An underwater vehicle's front section plugs onto a coupler behind it. This sleeve, bonded into the section's tube, is the female half of that joint. Measure z from the coupler's shoulder, into the tube.
- The tube is 155 outside and starts at z = 12; its seat is 145 bore and 84.2 deep, then 144 bore.
- The coupler's spigot is 77 long, 139.2 across to z = 55 and 137.8 beyond, with O-rings at z = 59 to 63.8 and 67 to 71.8 for a 138 bore. They stand at 139.2 before squeeze.
- Eight M5 cap screws enter the spigot at z = 30 and 52, at 30, 135, 225 and 330 degrees from the top, through 9.5 holes in the tube. Heads, 5 high, may not stand out of the hull.
- A connector's 16 mm stem rises from the coupler at the top, z = 31, and stays there when the section is drawn off. The tube has a slot for it, 16.5 wide, from its end to z = 39.
- A chassis disc of 137.6 with 1.5 chamfers comes down the tube from its far end and stays in the sleeve, at z = 82 to 90.
- 15 kN end load at 8 bar, in salt water. Ten a year.

Two things stand between the shoulder and a clean seal bore: the screws and the connector's stem. I therefore put the seal deep, at z = 57.5 to 90, and keep everything before it at 139.4 bore. The O-rings stand at 139.2 until the ramp, so on centre they slide past the holes and the slot untouched. They clear by only 0.09 a side, which the spigot's play can use up, so the edges of holes and slot are broken 0.3 in the bore before anodising.

The stem gets a slot 16.5 wide, open at the shoulder end, so the section comes off by its screws alone. The slot ends at z = 39, well short of the seal.

The screws' heads bear on the sleeve's 144.8 barrel, not on the tube, which puts their tops at about 77.4 radius, just under the 77.5 surface. The wall under them is 2.7 mm.

A 12 mm lip at full hull width passes the end load to the tube's end. The piece is turned from 6061-T6, cross-drilled, slotted and hard-anodised. A ramp at the inner end leads the disc in.

CAD program (build123d, mm):

```python
"""Fore sleeve."""

from build123d import *

HULL_R = 77.5
TUBE_R = 72.5
SEAL_R = 69
LAND_R = 69.7  # wider where the screws are, so that on centre no O-ring touches a hole's edge
BOND = 0.1
EDGE = 0.5  # lead-in chamfer
RAMP = 2
HULL_LIP = 12
FORE_SLEEVE = 96
CHASSIS_RAMP = 6
RAMP_LAND = 1
JOINT_ANGLES = (30, 135, 225, 330)  # uneven, so that a section fits one way up only
FORE_ROWS = (18, 40)  # joint screws, from the tube's end
TOP_PORT = 19
STEM_HOLE = 16.5
CLEAR = {3: 3.4, 4: 4.5, 5: 5.5, 6: 6.6, 10: 10.5, 16: 16.5}
FORE_SPIGOT = 77
LAND_END = 22
HANG = (Align.CENTER, Align.CENTER, Align.MAX)


def half_section(*points):
    """A closed outline of (radius, z) corners, to be revolved about z."""
    with BuildSketch(Plane.XZ) as sketch:
        with BuildLine():
            Polyline(*points, close=True)
        make_face()
    return sketch.sketch


def outward(z, angle, radius, offset=0):
    """A place on the mantle whose z axis points outward."""
    return Pos(0, 0, z) * Rot(0, 0, -angle) * Pos(offset, radius, 0) * Rot(-90, 0, 0)


def drill(places, d, depth):
    with Locations(*places):
        Cylinder(d / 2, depth, align=HANG, mode=Mode.SUBTRACT)


def top_slot(z, way):
    """It runs from the top connector at z out to the edge, so that the fore hull comes off by its screws alone"""
    with BuildSketch(outward(z, 0, HULL_R)) as slot:
        SlotCenterPoint((0, -way * TOP_PORT), (0, 0), STEM_HOLE)
    return slot.sketch


def seal_bore_start(spigot):
    return spigot - LAND_END + EDGE + RAMP


def sleeve_section(lip, length, spigot):
    """A sleeve is bonded into a tube's end; its lip stays outside, and the narrow part of its bore is the seal face."""
    tail, seal = TUBE_R - BOND, seal_bore_start(spigot)
    return half_section((LAND_R + EDGE, 0), (HULL_R, 0), (HULL_R, lip), (tail, lip), (tail, length), (tail - RAMP_LAND, length),
                        (SEAL_R, length - CHASSIS_RAMP), (SEAL_R, seal), (LAND_R, seal - RAMP), (LAND_R, EDGE))


lip = HULL_LIP
length = FORE_SLEEVE
spigot = FORE_SPIGOT
rows = FORE_ROWS
top_port = True

with BuildPart() as sleeve:
    revolve(sleeve_section(lip, length, spigot), Axis.Z)
    drill([outward(lip + row, a, TUBE_R) for row in rows for a in JOINT_ANGLES], CLEAR[5], 5)
    if top_port:
        extrude(top_slot(lip + TOP_PORT, -1), amount=-10, mode=Mode.SUBTRACT)

result = sleeve.part
```
